Job: clamp a pivot bolt's shoulder to the outer ear of a folding rifle sight, and stay put under recoil.

The datum is the ear's outer face. Through it comes an M4 × 0.7 stud. Its full thread starts 0.4 mm out and its end, chamfered 0.5 mm, stands 4.5 mm out. The hole beneath is a 4.1 mm square with 0.5 mm corner radii, so it measures 5.4 mm across corners. The ear's face is round, 11.8 mm across inside its chamfer. Keep within that and within 5 mm of height.

It is tightened once to 1.3 N m on thread locker, with a small spanner, and seldom undone. It is in plain view on a blued rifle, carried in the rain. We build 400 sights a year with one each.

A standard M4 nut is 7 mm across flats, which leaves a narrow, uneven seat round a square hole 5.4 mm across its corners. This one has a 9.5 mm round collar, 2 mm thick. At 1.3 N m the clamp is about 1,300 / (0.2 × 4) = 1.6 kN, spread over some 53 mm²: 30 MPa.

It is turned from free-cutting steel bar, tapped from the seat side, and blackened to match the rifle. The seat is countersunk to 4.6 mm, which gives the tap a clean start.

Above the collar two flats, 7 mm apart, take the spanner. At 4.2 mm high, the nut engages about 3.7 mm of thread, five pitches, and the stud's chamfered end just shows. The outer edge is chamfered 0.8 mm so that it does not catch on clothing.

CAD program (FreeCAD, mm):

```python
"""Pivot nut."""

import FreeCAD as App
import Part
from FreeCAD import Vector

BOLT_D = 4
NUT_D, NUT_T, NUT_FLATS, NUT_COLLAR, NUT_CHAMFER = 9.5, 4.2, 7, 2, 0.8
NUT_SINK_D = 4.6  # countersink in the bearing face

flats = [
    Part.makeBox(NUT_FLATS, NUT_D, NUT_T, Vector(x - NUT_FLATS / 2, -NUT_D / 2, NUT_COLLAR))
    for x in (-NUT_FLATS, NUT_FLATS)
]

nut = Part.makeCylinder(NUT_D / 2, NUT_T)
top_edges = [e for e in nut.Edges if e.CenterOfMass.z > NUT_T - 0.01]
nut = nut.makeChamfer(NUT_CHAMFER, top_edges)
for flat in flats:
    nut = nut.cut(flat)

# 90 degree countersink: the cone is as deep as its radius
nut = nut.cut(Part.makeCylinder(BOLT_D / 2, NUT_T))
nut = nut.cut(Part.makeCone(NUT_SINK_D / 2, 0, NUT_SINK_D / 2))

result = nut
Part.show(result)
```
